A tubed tyre, 4.80/4.00-8, sits on this part of a patrol robot's wheel, which has to come apart for tyre changes without a tyre machine. Taking the tyre's middle plane as datum, the beads seat on 202 mm and bear on flanges 38 mm to each side; the inner flange belongs to this part and must be 222 mm across. The outer flange is a removable disc with a register 177.92 mm across and 7 mm long, held by six M5 screws on a 192 mm circle that reach 11 mm into this part. The tube's valve stem, 7 mm thick, leaves 16 mm outward of the datum, 32 degrees round from a screw, and bends sharply outward at about 94 mm radius. At 1.5 bar each bead pushes on its flange with some 6.5 kN. Mud and water get everywhere. Yearly number: 120.

The tyre and tube slide on from the outer end, so only the inner flange, 5 mm thick, is turned in one with the barrel. Most of the wall is 4 mm thick, from 194 to 202 mm across.

At the outer end the wall thickens inward to 178 mm over a length of 17 mm. That lip holds the six M5 threads, 12.5 mm deep, and its bore centres the disc. With the tyre inflated, the six screws hold back some 6.5 kN, and the disc could fly off at whoever undoes them. The disc hides this end of the barrel, so a warning here would go unseen. I've asked the disc's designer for a lasting mark between two of the screws, "Let the air out first", engraved 0.3 mm deep in letters 5 mm high. No wheel is to be used without it.

A bent valve can't be threaded through a closed hole. I mill a slot 12 mm wide, open to the outer end and 28 mm long, and the valve slides along it as the tyre goes on. The disc then closes the slot's end. It lies 28 degrees from the nearest thread, so it weakens none of them. The tube presses on the slot's edges at 1.5 bar, and sharp ones would chafe it through, so I round them to 1 mm on the tyre's side before the barrel is anodised. The slot's inner end is a half circle, which lets the rounding cutter go round it in one pass.

The barrel is turned from thick 6061 tube, which saves boring out a solid bar, and black anodised against mud and water.

The model, in build123d:

```python
"""Rim barrel. z runs outward along the wheel's axis; the tyre's middle plane lies at z = 140."""

import functools
import math
from build123d import *

PITCH = {3: 0.5, 4: 0.7, 5: 0.8, 6: 1, 8: 1.25, 10: 1.5}
TAP_DRILL = {3: 2.5, 4: 3.3, 5: 4.2, 6: 5, 8: 6.8}
WHEEL_FACE = 183
BEAD, RIM_WIDTH, RIM_LIP, DISC_D, DISC_T, DISC_PCD = 202, 76, 17, 222, 5, 192
RIM_OUT = WHEEL_FACE - DISC_T
RIM_IN = RIM_OUT - RIM_WIDTH
VALVE_ANGLE = -32
VALVE_Z = 156
VALVE_SLOT = 12
VALVE_EDGE = 1  # rounding of the slot's edges on the tyre's side, where the tube presses on them
SEAT_CHAMFER = 0.8  # at the outer end of the bead's seat
BARREL_SHAPE = [(BEAD / 2 - 4, RIM_IN - DISC_T, 0.5), (DISC_D / 2, RIM_IN - DISC_T, 1), (DISC_D / 2, RIM_IN, 1.5), (BEAD / 2, RIM_IN), (BEAD / 2, RIM_OUT), (89, RIM_OUT, 0.5),
                (89, RIM_OUT - RIM_LIP), (BEAD / 2 - 4, RIM_OUT - RIM_LIP)]
DOWN = (Align.CENTER, Align.CENTER, Align.MAX)


def polar(radius, angle):
    return radius * math.cos(math.radians(angle)), radius * math.sin(math.radians(angle))


def circle_of(diameter, count, start=0):
    return [polar(diameter / 2, start + 360 * k / count) for k in range(count)]


def at(points, z):
    return [Pos(x, y, z) for x, y in points]


def chamfered(shape):
    """The points of a half section, with its chamfers cut."""
    points = []
    for k, corner in enumerate(shape):
        here = Vector(*corner[:2])
        ends = [Vector(*shape[(k + way) % len(shape)][:2]) for way in (-1, 1)]
        cut = [here + (end - here).normalized() * corner[2] for end in ends] if len(corner) > 2 else [here]
        points += [(p.X, p.Y) for p in cut]
    return points


def half_section(shape):
    with BuildSketch(Plane.XZ) as section:
        with BuildLine():
            Polyline(*chamfered(shape), close=True)
        make_face()
    return section.sketch


def drill_depth(d, depth):
    """How deep the tap drill's full diameter goes for a blind thread."""
    return depth + 2.5 * PITCH[d]


@functools.cache
def tapped(d, depth):
    """A blind tapped hole from z = 0 downward."""
    with BuildPart(mode=Mode.PRIVATE) as hole:
        Cylinder(d / 2, depth, align=DOWN)
        Cylinder(TAP_DRILL[d] / 2, drill_depth(d, depth), align=DOWN)
    return hole.part


DISC_SCREWS = circle_of(DISC_PCD, 6)
BARREL_THREAD = 12.5

with BuildPart() as barrel:
    revolve(half_section(BARREL_SHAPE), Axis.Z)
    with Locations(*at(DISC_SCREWS, RIM_OUT)):
        add(tapped(5, BARREL_THREAD), mode=Mode.SUBTRACT)
    with BuildSketch(Plane((0, 0, VALVE_Z - VALVE_SLOT / 2), (0, 0, 1), (*polar(1, VALVE_ANGLE), 0))):
        SlotOverall(RIM_WIDTH, VALVE_SLOT, align=(Align.MIN, Align.CENTER))
    extrude(amount=DISC_D / 2, mode=Mode.SUBTRACT)
    middles = [(edge, edge @ 0.5) for edge in barrel.edges()]
    fillet([edge for edge, p in middles if abs(math.hypot(p.X, p.Y) - BEAD / 2) < 0.01 and VALVE_Z - VALVE_SLOT < p.Z < RIM_OUT - 1], VALVE_EDGE)
    # The seat's chamfer comes last, so that the rounding runs out on a flat end
    revolve(half_section([(BEAD / 2 - SEAT_CHAMFER - 1, RIM_OUT + 1), (BEAD / 2 + 1, RIM_OUT - SEAT_CHAMFER - 1), (BEAD / 2 + 1, RIM_OUT + 1)]), Axis.Z, mode=Mode.SUBTRACT)

result = barrel.part
```
